When the photographer picks an f-number, this part limits how far the iris lever of a camera lens may close, and shows the choice to the camera's meter. Heights are from the mounting flange and angles anticlockwise from the front: it turns 42 degrees, in steps of 7, on three feet of 26.05 mm radius, each 12 degrees wide, at 74, 191 and 322 degrees, in a space from 2.1 to 2.9 mm high and 29.1 mm in radius, driven by a dog 2.9 mm wide that reaches in to 27.6 mm radius at 235 degrees for f/1.9, in a ring that can shift 0.1 mm sideways without changing the opening. A 1.8 mm follower pin on a 31.8 mm arm, pivoted at 24 mm radius and 167 degrees, presses outwards with about 0.7 N and must stop with its centre at 16.9, 18.3, 19.2, 19.95, 20.6, 21.1 and 21.6 mm radius from f/1.9 to f/16; the meter's feeler needs a 3 mm wide face at 19 mm radius, 3 mm behind the flange, at 204 degrees for f/1.9, on 60,000 lenses a year.

The last stop is only 0.45 mm of follower travel, so the cam must not follow the driving ring's 0.1 mm of shift. I make it a full ring with its own bearing: a 26.1 mm radius hole on the feet, where the follower always presses it to the same side. The dog enters a 3 mm slot, open outwards, that only turns it. When the ring shifts, the dog's tip comes in to 27.5 mm radius, so I cut the slot in to 27.1 mm: its 0.3 mm corner radii then reach out to 27.4 mm, or 27.45 mm with the cam's own 0.05 mm of play, and the tip stays clear of them. In a slot that ended at 27.4 mm the dog would catch these corners and could move the cam by up to 0.08 mm, nearly a fifth of the last stop.

It is C45 strip, 0.6 mm thick, stamped and bent in a progressive die and blackened. An inward arm from 198.5 to 272 degrees carries the cam edge, which is the follower's path moved out by the pin's 0.9 mm radius. The dog's slot lies on this arm, where the ring is widest.

From f/1.9 to f/2.8 the edge is an even ramp, because this is the steepest part and any steeper spot could wedge. Edge and bore need grease.

The meter tab is bent rearwards with a 0.9 mm inside radius, 1.5 thicknesses, and ends 3 mm behind the flange.

The part in FreeCAD (millimetres):

```python
"""Aperture cam. Cam and meter tab, drawn at f/1.9, with z = 0 at the rear face of the sheet, 2.2 mm in front of the flange. It runs on the body's feet, where the follower holds it to one side."""

from math import asin, atan2, cos, degrees, radians, sin, sqrt

import FreeCAD as App
import Part
from FreeCAD import Vector

CORNER = 0.4
BEND = 1.5
BOLT_R = 24
FOOT_R = 26.1
CLICKS = 7
CLICK_STEP = 7
CAM_Z, CAM_T, CAM_R, CAM_ARM, DOG_AT, DOG_W, DOG_R = 2.2, 0.6, 28.9, (198.5, 272), 235, 3, 27.1  # the dog's tip stays clear of its notch's corner radii; the cam's edge and bore take a PTFE grease
METER_TAB_AT, METER_TAB_R, METER_TAB_Z, METER_TAB_W = 204, 19, -3, 3
STOP_DOWN = 17.9
OPEN_R = 9.7
PIN_R = 15.2
PIN_AT = -30
SLOT_SLANT = 41
POST_R = 18.2
FORK_AT = 1
LEVER_R = 16.8
PIVOT_AT = 167
FOLLOWER_AT = 268
POST_D = 1.8

ORIGIN = Vector(0, 0, 0)
Z = Vector(0, 0, 1)


def polar(radius, angle, z=0):
    return Vector(radius * cos(radians(angle)), radius * sin(radians(angle)), z)


def swung(point, angle, centre=ORIGIN):
    arm = point - centre
    return centre + polar(arm.Length, degrees(atan2(arm.y, arm.x)) + angle)


def angle_between(a, b):
    return degrees(asin(a.cross(b).z / (a.Length * b.Length)))


def spline(points):
    curve = Part.BSplineCurve()
    curve.interpolate(points)
    return curve.toShape()


def upright_edges(shape):
    return [e for e in shape.Edges if e.BoundBox.ZLength > CAM_T / 2]


PIVOT = polar(BOLT_R, PIVOT_AT)
POST = polar(POST_R, FORK_AT)
BLADE_PIVOT = polar(PIN_R, 0)
BLADE_PIN = polar(PIN_R, PIN_AT)
FOLLOWER = polar(LEVER_R, FOLLOWER_AT)
SLOT_WAY = polar(-1, PIN_AT - SLOT_SLANT)


def slot_point(radius):
    """Where a slot of the iris's drive ring, which turns the blades, crosses this radius."""
    return BLADE_PIN + SLOT_WAY * (PIN_R * cos(radians(SLOT_SLANT)) - sqrt(radius**2 - (PIN_R * sin(radians(SLOT_SLANT))) ** 2))


def linkage(stop):
    """Degrees that blade, drive ring and lever have turned, so many stops below f/1.9."""
    radius = STOP_DOWN / (2 * 2 ** (stop / 2) - 0.1 * max(0, 1 - stop) ** 2)
    blade = -2 * degrees(asin((OPEN_R - radius / (1.05 - 0.05 * radius / OPEN_R)) / (2 * PIN_R)))  # a hexagon has the area of a circle with 5% more radius than its flats
    pin = swung(BLADE_PIN, blade, BLADE_PIVOT)
    ring = angle_between(slot_point(pin.Length), pin)
    fork = polar(1, FORK_AT + ring)
    post = fork * (PIVOT.dot(fork) + sqrt(PIVOT.dot(fork) ** 2 - BOLT_R**2 + (POST - PIVOT).Length ** 2))
    return blade, ring, angle_between(POST - PIVOT, post - PIVOT)


def cam_turn(stop):
    """Degrees that the cam lets the lever turn. From f/1.9 to f/2.8 it is an even ramp, so that the follower does not wedge."""
    return linkage(stop)[2] if stop > 1 else (1 - stop) * linkage(0)[2] + stop * linkage(1)[2]


CAM_TRACK = [swung(swung(FOLLOWER, cam_turn(k / 4), PIVOT), -k / 4 * CLICK_STEP) for k in range(-2, 4 * CLICKS - 1)]

track, root = spline(CAM_TRACK), METER_TAB_R + (2.5 + BEND) * CAM_T
steps = [track.Curve.parameterAtDistance(k / 30 * track.Length, track.FirstParameter) for k in range(31)]
edge = [track.valueAt(u) + swung(track.tangentAt(u), 90) * (POST_D / 2) for u in steps]

# the arm, outside the follower's track
sides = Part.makePolygon([
    edge[-1],
    edge[-1] * (root / edge[-1].Length),
    polar(root, CAM_ARM[0] - 1),
    ORIGIN,
    edge[0],
])
inside = Part.Face(Part.Wire([spline(edge)] + sides.Edges)).extrude(Z * CAM_T)
arm = Part.makeCylinder(DOG_R, CAM_T, ORIGIN, Z, CAM_ARM[1] - CAM_ARM[0])
arm = arm.rotated(ORIGIN, Z, CAM_ARM[0]).cut(inside)

# the sheet, with x towards the dog's notch
hole = Part.makeCylinder(FOOT_R, CAM_T).rotated(ORIGIN, Z, DOG_AT).cut(arm)
hole = hole.makeFillet(CORNER, upright_edges(hole))
notch = Part.makeBox(DOG_W, DOG_W, CAM_T, Vector(DOG_R, -DOG_W / 2, 0))
cam = Part.makeCylinder(CAM_R, CAM_T).cut(notch)
cam = cam.makeFillet(CAM_T / 2, upright_edges(cam))
cam = cam.rotated(ORIGIN, Z, DOG_AT).cut(hole)

# the meter tab, bent out of the sheet
radius = BEND * CAM_T
outer = radius + CAM_T
length = CAM_Z - METER_TAB_Z
outer_bend = Part.Arc(
    Vector(0, 0, outer),
    Vector(-outer * cos(radians(45)), 0, outer * sin(radians(45))),
    Vector(-outer, 0, 0),
)
inner_bend = Part.Arc(
    Vector(-radius, 0, 0),
    Vector(-radius * cos(radians(45)), 0, radius * sin(radians(45))),
    Vector(0, 0, radius),
)
tip = Part.makePolygon([
    Vector(-outer, 0, 0),
    Vector(-outer, 0, radius - length),
    Vector(-radius, 0, radius - length),
    Vector(-radius, 0, 0),
])
foot = Part.makePolygon([
    Vector(0, 0, radius),
    Vector(2 * CAM_T, 0, radius),
    Vector(2 * CAM_T, 0, outer),
    Vector(0, 0, outer),
])
profile = Part.Wire([outer_bend.toShape()] + tip.Edges + [inner_bend.toShape()] + foot.Edges)
meter_tab = Part.Face(profile).extrude(Vector(0, METER_TAB_W, 0))
meter_tab = meter_tab.translated(Vector(METER_TAB_R + outer, -METER_TAB_W / 2, -radius))
meter_tab = meter_tab.rotated(ORIGIN, Z, METER_TAB_AT)

result = cam.fuse(meter_tab).removeSplitter()
Part.show(result)
```
